Design the pressure body of a small air cylinder, 600 a year. The datum is its front face on the bore axis, with the ports toward +X.
- A piston for a 20 mm bore, 16.5 mm long, travels 25.3 mm. It stops forward on a cover nose 16 mm wide that ends 8.7 mm inside; the cover's 19.95 mm spigot ends at 6.5 mm.
- The piston has a 16 mm nose 1 mm long in front and a 14 mm boss 2.2 mm long behind. The rod fills 69 mm² of the bore in front. Both ports must stay open at the stops.
- Two M3 screws reach 6.5 mm in at (12.75, -12.75) and (-12.75, 12.75). A 3 x 14 dowel at (-14.5, 0) stands 8 mm proud.
- The host uses M5 bolts through the other diagonal, or four M6 rear threads under 9 mm counterbores 7 mm deep.
- M5 fittings have 4 mm of thread. Round 4 mm switches fit any face.
- Pressure is 1.0 MPa, and the rear blow about 3 kN. Without speed valves the piston must stay below 0.65 m/s.
- Room: 40 mm square.

The stack fixes the bore's depth: 8.7 + 25.3 + 16.5 = 50.5 mm. I bore it blind and leave a 4 mm floor, so there is no rear joint to seal. Under the boss, 3 kN gives about 3,000 / (π × 14 × 4) = 17 MPa in shear; bending is higher and needs a test.

The outside is a 36 mm square stock section in 6063-T6, sawn to 54.5 mm. Extrusion gives two switch grooves per face at no machining cost, with 4.3 mm of wall left to the bore. The bore is honed, hard anodised and polished for the seal.

The port threads are 5.6 mm deep, so 4 mm is full thread after the tap's lead. They end in orifices of 1.05 mm in front and 1.2 mm behind, which choke the exhaust and hold the piston to about 0.57 m/s. The front orifice opens beside the two noses, the rear one beside the boss. A 30 degree lead, 1.2 mm long, lets the seals enter the bore.

CAD program (build123d, mm):

```python
"""Body."""

from math import radians, tan
from build123d import *

M3, M5, M6 = 3, 5, 6
PITCH = {M3: 0.5, M5: 0.8, M6: 1.0}
TAP_RUN_OUT = 1.75  # pitches of core hole under a blind thread
DRILL_POINT = 140
THREAD_MOUTH = 0.3
EDGE_BREAK = 0.2
LEAD_IN = 0.3
DOWEL_D = 3
BORE = 20
SQUARE = 36
OVER_CORNERS = 47
HOLE_SQUARE = 25.5
THROUGH_CORNERS = [(s * HOLE_SQUARE / 2, s * HOLE_SQUARE / 2) for s in (1, -1)]  # the host's two M5 x 75 bolts
SCREW_CORNERS = [(x, -y) for x, y in THROUGH_CORNERS]  # the cover screws
DOWEL_AT = (-14.5, 0)  # one pin clocks the cover on the body
DOWEL_PILOT = DOWEL_D - 0.2
REAMER_ROOM = 1
BODY_LENGTH = 54.5
REAR_WALL = 4
BORE_DEPTH = BODY_LENGTH - REAR_WALL
BORE_LEAD, BORE_LEAD_ANGLE = 1.2, 30
BORE_LEAD_WIDTH = BORE_LEAD * tan(radians(BORE_LEAD_ANGLE))
GROOVE_PITCH = 11
GROOVE_MOUTH, GROOVE_LIP = 3.2, 0.3
GROOVE_D, GROOVE_SUNK = 4.3, 2.5  # takes a round 4 mm reed or solid-state switch
FRONT_PORT, REAR_PORT = 9, BODY_LENGTH - 5.5  # M5 x 0.8 air ports, from the front face
FITTING_THREAD, TAP_LEAD = 4, 2  # M5 fittings have up to 4 mm of thread, and a bottoming tap 2 pitches of lead
PORT_THREAD = FITTING_THREAD + TAP_LEAD * PITCH[M5]
FRONT_ORIFICE, REAR_ORIFICE = 1.05, 1.2  # they choke the exhaust, and so limit the piston's speed
MOUNT_HOLE = 5.4  # passes an M5 bolt
MOUNT_BORE, MOUNT_BORE_DEPTH, MOUNT_THREAD = 9, 7, 10  # M6 under each rear counterbore
COVER_THREAD = 8.5
DOWEL_SUNK = 6
DOWN = (Align.CENTER, Align.CENTER, Align.MAX)


def point_length(d):
    return d / 2 / tan(radians(DRILL_POINT / 2))


def core_depth(d, thread):
    return thread + TAP_RUN_OUT * PITCH[d]


def half_section(*points):
    """A closed outline of (radius, z), to be revolved about Z."""
    with BuildSketch(Plane.XZ) as section:
        with BuildLine():
            Polyline(*points, close=True)
        make_face()
    return section.sketch


def drilled_hole(d, depth):
    """The room of a blind hole, from z = 0 down, with the drill's point."""
    with BuildPart() as hole:
        revolve(half_section((0, 0), (d / 2, 0), (d / 2, -depth), (0, -depth - point_length(d))), Axis.Z)
    return hole.part


def tapped_hole(d, thread, mouth=THREAD_MOUTH):
    """The room of a blind tapped hole, from z = 0 down."""
    with BuildPart() as hole:
        add(drilled_hole(d - PITCH[d], core_depth(d, thread)))
        Cylinder(d / 2, thread, align=DOWN)
        if mouth:
            Cone(d / 2, d / 2 + mouth, mouth, align=DOWN)
    return hole.part


def dowel_hole(d, depth):
    """The room of a blind reamed hole for the dowel, from z = 0 down."""
    with BuildPart() as hole:
        add(drilled_hole(DOWEL_PILOT, depth + REAMER_ROOM))
        Cylinder(d / 2, depth, align=DOWN)
        Cone(d / 2, d / 2 + LEAD_IN, LEAD_IN, align=DOWN)
    return hole.part


def port(orifice):
    """The room of an M5 port, from z = 0 down: a flat floor, and an orifice on to the axis."""
    with BuildPart() as hole:
        Cylinder((M5 - PITCH[M5]) / 2, core_depth(M5, PORT_THREAD), align=DOWN)
        Cylinder(M5 / 2, PORT_THREAD, align=DOWN)
        Cone(M5 / 2, M5 / 2 + THREAD_MOUTH, THREAD_MOUTH, align=DOWN)
        Cylinder(orifice / 2, SQUARE / 2, align=DOWN)
    return hole.part


def port_plane(z):
    return Plane((SQUARE / 2, 0, z), z_dir=(1, 0, 0))


def outline():
    """The square with trimmed corners, before the switch grooves."""
    with BuildSketch() as square:
        Rectangle(SQUARE, SQUARE)
        Circle(OVER_CORNERS / 2, mode=Mode.INTERSECT)
    return square.sketch


def extruded_section():
    """The body's section, with two switch grooves in each face."""
    with BuildSketch() as section:
        add(outline())
        with PolarLocations(SQUARE / 2 - GROOVE_SUNK, 4):
            with GridLocations(0, GROOVE_PITCH, 1, 2):
                Circle(GROOVE_D / 2, mode=Mode.SUBTRACT)
                Rectangle(2 * GROOVE_SUNK, GROOVE_MOUTH, align=(Align.MIN, Align.CENTER), mode=Mode.SUBTRACT)
        fillet(section.vertices().filter_by(lambda v: min(abs(v.X), abs(v.Y)) < GROOVE_PITCH), GROOVE_LIP)
    return section.sketch


with BuildPart() as body:
    extrude(outline(), -BODY_LENGTH)
    chamfer(body.faces().filter_by(Axis.Z).edges(), EDGE_BREAK)
    extrude(extruded_section(), -BODY_LENGTH, mode=Mode.INTERSECT)
    Hole(BORE / 2, BORE_DEPTH)
    Cone(BORE / 2, BORE / 2 + BORE_LEAD_WIDTH, BORE_LEAD, align=DOWN, mode=Mode.SUBTRACT)
    with Locations(*SCREW_CORNERS):
        add(tapped_hole(M3, COVER_THREAD), mode=Mode.SUBTRACT)
    with Locations(DOWEL_AT):
        add(dowel_hole(DOWEL_D, DOWEL_SUNK), mode=Mode.SUBTRACT)
    with Locations(*THROUGH_CORNERS):
        Hole(MOUNT_HOLE / 2)
    with Locations(Plane((0, 0, -BODY_LENGTH), z_dir=(0, 0, -1), x_dir=(1, 0, 0))):
        with GridLocations(HOLE_SQUARE, HOLE_SQUARE, 2, 2):
            Hole(MOUNT_BORE / 2, MOUNT_BORE_DEPTH)
            add(tapped_hole(M6, MOUNT_BORE_DEPTH + MOUNT_THREAD, 0), mode=Mode.SUBTRACT)
    for place, orifice in ((FRONT_PORT, FRONT_ORIFICE), (REAR_PORT, REAR_ORIFICE)):
        with Locations(port_plane(-place)):
            add(port(orifice), mode=Mode.SUBTRACT)

result = body.part
```
